- Strips coolant off a 0.18 mm molybdenum wire that runs both ways at up to 11.5 m/s, before it enters a guide tube.
- It sits in a slot across a plastic funnel. Datum: the funnel's horizontal axis.
- Slot: 11.7 mm across the wire and 5.7 mm along it, with R2.6 corners. Its floor is 5 mm below the axis. It is open at the top, where the funnel ends 9 mm above the axis.
- The wire passes about 0.5 mm below the axis.
- It must go in from above after the wire has been threaded, and be changed by hand without cutting the wire.
- No other fastener is available.
- 300 a year, plus spares.

A wiper that is pushed over a threaded wire needs an open slit from below. Felt soaks up water, gives way to the wire and grips its slot by itself.

The piece is cut from 6 mm felt, 12 mm wide. Both sizes are 0.3 mm over the slot, so it holds by its own squeeze. It reaches from the slot's floor to 15 mm above the axis, which leaves 6 mm standing out of the funnel for finger and thumb.

The slit is a vee, 1.5 mm wide at the foot, that closes at the axis. The wide mouth finds the wire as the felt goes down. At the wire, 0.5 mm below the tip, the gap is only 0.15 mm, and the squeeze narrows it further, so felt touches the wire on both sides. The upper corners are rounded. A laser cuts the outline and slit in one pass.

The model, in CadQuery:

```python
"""Wire wiper. A slit felt that is pushed down over the threaded wire and strips the coolant off it.

y is up. z runs along the funnel's axis from its mouth, and the slot starts 10 mm in.
"""

import cadquery as cq

FUNNEL = dict(slot=(10, 5.7), floor=5)
WIPER = dict(wide=12, top=15, t=6, slit=1.5)

FUNNEL_SLOT = (FUNNEL["slot"][0], sum(FUNNEL["slot"]))

half, foot, slit = WIPER["wide"] / 2, -FUNNEL["floor"], WIPER["slit"] / 2
wiper = (
    cq.Workplane("XY", origin=(0, 0, sum(FUNNEL_SLOT) / 2 - WIPER["t"] / 2))
    .polyline([(-half, foot), (-slit, foot), (0, 0), (slit, foot), (half, foot), (half, WIPER["top"]), (-half, WIPER["top"])])
    .close()
    .extrude(WIPER["t"])
    .edges("|Z")
    .edges(">Y")
    .fillet(3)
)

result = wiper
```
